Behind the wearer of a load-carrying exoskeleton, a crosswise member ties both hip assemblies together and carries the back frame. Measured from its middle, it meets a 40 × 70 mm box tube with 2 mm walls at 177 mm on each side, where the frame turns forward by 45° in the horizontal plane, 70 mm being upright; two posts of 25 × 40 mm stand on top at 80 mm each side, and cables enter from behind through 22 mm grommets at 40 mm each side. Standing on one leg bends it upright with 110 N m and twists it with 150 N m; it works outdoors, joins its neighbours for good, and five are needed a year.

Twist and bending together call for a closed section, and cables need its inside. The same 40 × 70 × 2 mm box tube as the neighbours, in weldable 6061-T6, gives both and lets the walls meet edge to edge.

Each end is sawn at 22.5°, half of the turn, so both cut faces at a joint are alike. The centre line is 354 mm long and the rear face about 371 mm.

Bending gives 110,000 / 8,024 = 14 MPa. Twist gives 150,000 / (2 × 38 × 68 × 2) = 15 MPa. Both are low enough for metal softened by welding.

The two 22 mm cable holes go through the rear wall only. Under each post, which is open at its top, a 6 mm hole in the top wall vents the blind foot while it is welded.

The model, in CadQuery:

```python
"""Pelvis beam. Its length lies along z, from the middle; x points to the rear, and y up."""

from math import radians, tan
import cadquery as cq

HIP_X = 240  # middle of a hip drum
THIGH_TUBE = (40, 70, 2)
PELVIS_CORNER, BACK_Y, LOOM_HOLE, LOOM_X = 122, 185, 22, 40
PELVIS_REAR = HIP_X - (BACK_Y - PELVIS_CORNER)
UPRIGHT_X = 80
SIDES = (1, -1)  # left, right


def box_tube(section, length):
    w, h, wall = section
    bore = cq.Workplane("XY").box(w - 2 * wall, h - 2 * wall, length)
    return cq.Workplane("XY").box(w, h, length).edges("|Z").fillet(wall).cut(bore)


MITRE = 22.5


def mitred(end):
    w, h, _ = THIGH_TUBE
    more = w / 2 * tan(radians(MITRE))
    side = (
        cq.Workplane("XZ")
        .polyline([(-w / 2, more - end), (w / 2, -end - more), (w / 2, end + more), (-w / 2, end - more)])
        .close()
        .extrude(h, both=True)
    )
    return box_tube(THIGH_TUBE, 2 * (end + more)).intersect(side)


def make_pelvis_beam():
    w, h, wall = THIGH_TUBE
    return (
        mitred(PELVIS_REAR)
        .copyWorkplane(cq.Workplane("YZ", origin=(w / 2, 0, 0)))
        .pushPoints([(0, s * LOOM_X) for s in SIDES])
        .circle(LOOM_HOLE / 2)
        .cutBlind(-wall)
        .copyWorkplane(cq.Workplane("XZ", origin=(0, h / 2, 0)))
        .pushPoints([(0, s * UPRIGHT_X) for s in SIDES])
        .circle(6 / 2)
        .cutBlind(wall)  # vents for welding
    )


result = make_pelvis_beam()
```
